- Job: keep 0.8 mm enamelled wire off the sharp end edges of a motor core, at both ends.
- Core, from its axis: 74 mm outside, 42 mm bore, 18 parallel teeth 5.4 mm wide, slots from 24.3 to 34.8 mm radius. An inward tab, 3 x 0.7 mm, lies at 180°.
- Slot mouths are 2.2 mm wide, but 4.3 mm at 0° and ±60°. There, sensors 4 mm wide are lowered into the core at 36 mm radius.
- The core's support is 41.94 mm across, with a groove 3.2 mm wide for the tab, down to 20.2 mm radius.
- A liner 0.2 mm thick covers each slot's floor and sides, and stands 1 mm out of the core at each end.
- Magnets turn outside, at 75 mm bore.
- Coil heads near 130 °C; 24 V.
- 40,000 a year.

With the slots lined, a flat sheet that repeats the core's outline is enough at 24 V. It is blanked with a punch and die from PET laminate of class F, good for 155 °C. A steel-rule die would be cheaper, but its rule, about 0.7 mm thick, can't be bent round a tab only 0.7 mm high. At 1 mm thick it lifts the wire off the core's end face. Its teeth are no wider than the core's, so where the wire turns into a slot it is the liner, level with the sheet's outer face, that keeps it off the steel edge. No coil may be wound without liners.

The outside is 73 mm, so the edge stays 0.5 mm inside the core and 1 mm from the magnets. The bore is 42.2 mm, a little larger than the core's, and slides on easily. The tab goes into the same groove as the core's, so teeth and slots line up without a jig.

Every slot mouth is 4.3 mm wide, which passes the sensors wherever they come. The outline is also symmetrical about the tab, so one piece serves both ends and either face.

CAD program (CadQuery, mm):

```python
"""End insulator."""

import math
import cadquery as cq

TEETH = 18
STATOR_D = 74
STATOR_BORE = 42
TOOTH_W = 5.4
SLOT_FLOOR = 24.3
SLOT_ROOF = 34.8
SLOT_CORNER_R = 0.4
HALL_MOUTH = 4.3
TAB_W, TAB_H = 3, 0.7
INSULATOR_T = 1
INSULATOR_D = 73


def tan(degrees):
    return math.tan(math.radians(degrees))


def slot_side(r):
    """Half the width of a slot at r along its middle line."""
    return r * tan(180 / TEETH) - TOOTH_W / 2 / math.cos(math.pi / TEETH)


def slot_corners(mouth):
    half = [
        (SLOT_FLOOR, slot_side(SLOT_FLOOR)),
        (SLOT_ROOF, slot_side(SLOT_ROOF)),
        (SLOT_ROOF, mouth / 2),
        (STATOR_D / 2 + 1, mouth / 2),
    ]
    return [*[(x, -y) for x, y in half], *half[::-1]]


INSULATOR_BORE = STATOR_BORE + 0.2

tab = (
    cq.Workplane("XY")
    .box(2 * TAB_H, TAB_W, INSULATOR_T, centered=(True, True, False))
    .edges("|Z")
    .fillet(0.3)
    .translate((-INSULATOR_BORE / 2, 0, 0))
)

slot = (
    cq.Workplane("XY")
    .polyline(slot_corners(HALL_MOUTH))
    .close()
    .extrude(INSULATOR_T)
    .edges("|Z and (not <X) and (not >X)")
    .fillet(0.3)
    .edges("|Z and <X")
    .fillet(SLOT_CORNER_R)
)
slots = (
    cq.Workplane("XY")
    .polarArray(0, 0, 360, TEETH)
    .eachpoint(lambda loc: slot.val().moved(loc))
)

result = (
    cq.Workplane("XY")
    .circle(INSULATOR_D / 2)
    .circle(INSULATOR_BORE / 2)
    .extrude(INSULATOR_T)
    .union(tab)
    .cut(slots)
)
```
